- One of two links that push a camera lift's arms up as a nut runs back along a screw. 300 a year.
- Datum: the nut's pin; x along the link, y upward across it.
- Lower end: 6 mm pin, polymer bush 7 mm outside, 4 mm long behind its flange. Upper end, 120 mm away: 8 mm pin, bush 9 mm outside, same length.
- The link's inner face is 11.5 mm from the centre plane; the lift's arms begin at 22.1.
- The link stands 20° above the screw when folded and 61° when raised.
- The 12 mm screw's axis is 7.5 mm above the nut's pin.
- A 7 mm rod with M4 end threads ties the two links together and must clear the screw.
- Raised, a fixed block's top corner lies 20.8 mm behind and 20 mm above the pin, in the link's path.
- Peak push for the pair: 640 N folded, 1,250 N raised. Sewage and grit.

Even at 625 N the link is lightly loaded. At the hollow in its lower edge it is 21.5 mm deep, and its middle lies 7.6 mm above the line between the pins, so the push bends it too: 625 / (21.5 x 4) + 6 x 625 x 7.6 / (4 x 21.5²) = 23 MPa, where 304 yields at about 200. Its bushes and neighbours give it its shape. The bushes are 4 mm long, so the plate is 4 mm. Stainless 304 is laser-cut, and the holes are drilled and reamed in a jig so that both links match.

The tie rod sits near the nut. On the line between the pins it would run into the screw there when folded, so I put its hole 29.5 mm along and 11.7 mm above the line, which leaves 4 mm to the screw. The upper edge swells to carry that hole.

The lower edge is hollowed to about 3 mm under the line near the same place. A straight 16 mm bar would pass the fixed block's corner by only about 1 mm when raised; now there are about 5 mm for grit and play.

The model, in CadQuery:

```python
"""Push link."""

import cadquery as cq

TIGHT = 0.02
CLEARANCE = {1.6: 1.8, 2: 2.2, 2.5: 2.9, 3: 3.4, 4: 4.5, 5: 5.5}
NUT_PIN_D = 6
ARM_T = 4
LINK_L = 120
BUSH_D = 9
LINK_END_R, LINK_KNEE = 8, (29.5, 11.7)
LINK_OUTLINE = [(0, -8), (8, -8), (26, -3), (50, -7.5), (LINK_L, -8), (LINK_L, 8), (29, 19.5), (-3.5, 7)]

ends = cq.Workplane("XY").pushPoints([(0, 0), (LINK_L, 0)]).circle(LINK_END_R).extrude(ARM_T)

link = (
    cq.Workplane("XY")
    .polyline(LINK_OUTLINE)
    .close()
    .extrude(ARM_T)
    .edges("|Z")
    .filter(lambda e: 5 < e.Center().x < LINK_L - 5)
    .fillet(8)
    .union(ends)
)

link = (
    link.faces(">Z")
    .workplane(origin=(0, 0, ARM_T))
    .pushPoints([(LINK_L, 0)])
    .hole(BUSH_D - TIGHT)  # upper bush, reamed
    .pushPoints([(0, 0)])
    .hole(NUT_PIN_D + 1 - TIGHT)  # lower bush, reamed
    .pushPoints([LINK_KNEE])
    .hole(CLEARANCE[4])  # spacer
)

result = link
```
